- Takes the tool-rotation drive into a robot's wrist: torque comes in at the rear and goes out through a mitre gear at the front. It runs inside a hollow shaft.
- Datum: the tip of the mitre gear's cone; distances run backward from it.
- Mitre gear: hub from 17 to 35, bore splined with 27 teeth of module 0.6. It is drawn on by an M6 screw and washer at 17.
- Behind it come a shim and a needle thrust bearing for a 20 mm shaft, up to 40.
- Two drawn-cup needle bearings, 20 x 26 x 16, without inner rings, at 40 to 56 and 89 to 105.
- Rear: a 1 mm shim for a 20 mm shaft, then a coupling sleeve of 16 mm bore with a 5 mm keyway, starting at 107. Another shaft enters the same sleeve from 132.
- 41 N m peak, both ways, 2,090 rpm, in grease. The gear pushes back with about 560 N.
- Make 600 a year.

The needle bearings have no inner rings, so their rollers run on the shaft itself. That decides the material: 16MnCr5, case hardened and ground to 20 mm over the whole length from 35 to 107, which also centres the thrust bearing.

The front has the spline, 17.4 mm over its teeth, cut with a hob. Behind it the shaft is necked to 14.5 mm, so the hob can run out before the shoulder. The shaft's end stands 0.3 mm inside the gear's face; the M6 screw therefore pulls the gear back against that shoulder at 35.

The neck is the weakest place. With the screw's hole inside it, 41 N m gives about 71 MPa of shear. If the clamped gear helped nothing, tooth forces would add about 120 MPa of bending.

The rear steps down to 16 mm for the coupling and ends at 131, 1 mm short of the next shaft. Its key is 20 mm long. The step at 107 gives the coupling its stop.

The part in CadQuery (millimetres):

```python
"""J6 pinion shaft."""

import math
import cadquery as cq

FOREARM = 1280
LEAD = 0.5  # lead-in chamfer
PRESS = 0.02
SNUG = 0.012
SPLINE_MODULE, SPLINE_PLAY = 0.6, 0.02  # involute splines of 20 degrees, cut with the gear hob and centred on their flanks
PITCH = {4: 0.7, 5: 0.8, 6: 1, 8: 1.25, 10: 1.5, 12: 1.75, 16: 2, 20: 2.5}
KEY = {16: (5, 5, 3), 17: (5, 5, 3), 20: (6, 6, 3.5), 22: (6, 6, 3.5), 30: (8, 5, 2.5), 32: (10, 8, 5), 45: (10, 6, 2.5)}  # DIN 6885 by shaft, with flat keys for hollow shafts of 30 and 45: width, height, depth of seat
SHIM = 1  # DIN 988 rings are picked to suit, from 0.5 to 1.5 thick


def polar(r, angle):
    return r * math.cos(math.radians(angle)), r * math.sin(math.radians(angle))


def tips(module, count):
    return module * (count + 2)


def roots(module, count):
    return module * (count - 2.5)


J6_SHAFT_END = 1148
J6_MITRE_BACK = 35
SPLINE_COUNT, SPLINE_START, SPLINE_END = 27, 17.3, 26
J6_END_SCREW = 6
END_THREAD = 15
NEEDLE = (20, 26, 16)
STEP_Z = 106
COUPLING_KEY = (16, 119, 20)  # shaft, z, long


def tip(d, angle=140):
    """The length of a drill's point."""
    return d / 2 / math.tan(math.radians(angle / 2))


def spline_gaps(module, count, start, end, depth, play):
    """What the hob takes away around a spline's teeth, from a depth under the pitch circle, in modules; the first tooth stands on +x."""
    pressure, pitch, involute = math.radians(20), module * count / 2, lambda a: math.tan(a) - a
    flank = [(r, math.degrees((math.pi * module / 2 - play) / 2 / pitch + involute(pressure) - involute(math.acos(min(1, pitch * math.cos(pressure) / r)))))
             for r in (pitch + k * module for k in (-depth, 0.1, 1.2))]
    gaps = cq.Workplane("XY", origin=(0, 0, start - 1)).circle(tips(module, count))
    for k in range(count):
        for side in (-1, 1):
            p0, p1, p2 = [polar(r, 360 * k / count + side * half) for r, half in flank[::-side]]
            first = k == 0 and side == -1
            gaps = gaps.moveTo(*p0) if first else gaps.lineTo(*p0)
            gaps = gaps.threePointArc(p1, p2)
    return gaps.close().extrude(end + 0.5 - (start - 1))


spline_r = tips(SPLINE_MODULE, SPLINE_COUNT) / 2
neck_r = (roots(SPLINE_MODULE, SPLINE_COUNT) - 0.2) / 2  # between the spline and the shoulder behind it, for the hob to run out in
needle_r = (NEEDLE[0] - SNUG / 2) / 2
coupling_r = (16 + PRESS) / 2
step = STEP_Z + SHIM
shaft_end = FOREARM - J6_SHAFT_END - 1

shaft = (
    cq.Workplane("XZ")
    .polyline([
        (0, SPLINE_START),
        (spline_r - LEAD, SPLINE_START),
        (spline_r, SPLINE_START + LEAD),
        (spline_r, SPLINE_END),
        (neck_r, SPLINE_END),
        (neck_r, J6_MITRE_BACK),
        (needle_r - LEAD, J6_MITRE_BACK),
        (needle_r, J6_MITRE_BACK + LEAD),
        (needle_r, step - LEAD),
        (needle_r - LEAD, step),
        (coupling_r, step),
        (coupling_r, shaft_end - LEAD),
        (coupling_r - LEAD, shaft_end),
        (0, shaft_end),
    ])
    .close()
    .revolve(360, (0, 0, 0), (0, 1, 0))
)

shaft = shaft.cut(spline_gaps(SPLINE_MODULE, SPLINE_COUNT, SPLINE_START, SPLINE_END, 1.25, SPLINE_PLAY))

key_shaft, key_z, key_long = COUPLING_KEY
key_wide, _, key_seat = KEY[key_shaft]
keyseat = (
    cq.Workplane("YZ", origin=(key_shaft / 2 - key_seat, 0, key_z))
    .slot2D(key_long, key_wide, 90)
    .extrude(key_shaft / 2 + key_seat)
)
shaft = shaft.cut(keyseat)

pitch = PITCH[J6_END_SCREW]
drill = J6_END_SCREW - pitch
thread_end = SPLINE_START + END_THREAD
drill_end = thread_end + math.ceil(2.5 * pitch)
end_hole = (
    cq.Workplane("XZ")
    .polyline([
        (0, SPLINE_START - 0.5),
        (J6_END_SCREW / 2, SPLINE_START - 0.5),
        (J6_END_SCREW / 2, thread_end),
        (drill / 2, thread_end),
        (drill / 2, drill_end),
        (0, drill_end + tip(drill)),
    ])
    .close()
    .revolve(360, (0, 0, 0), (0, 1, 0))
)

result = shaft.cut(end_hole)
```
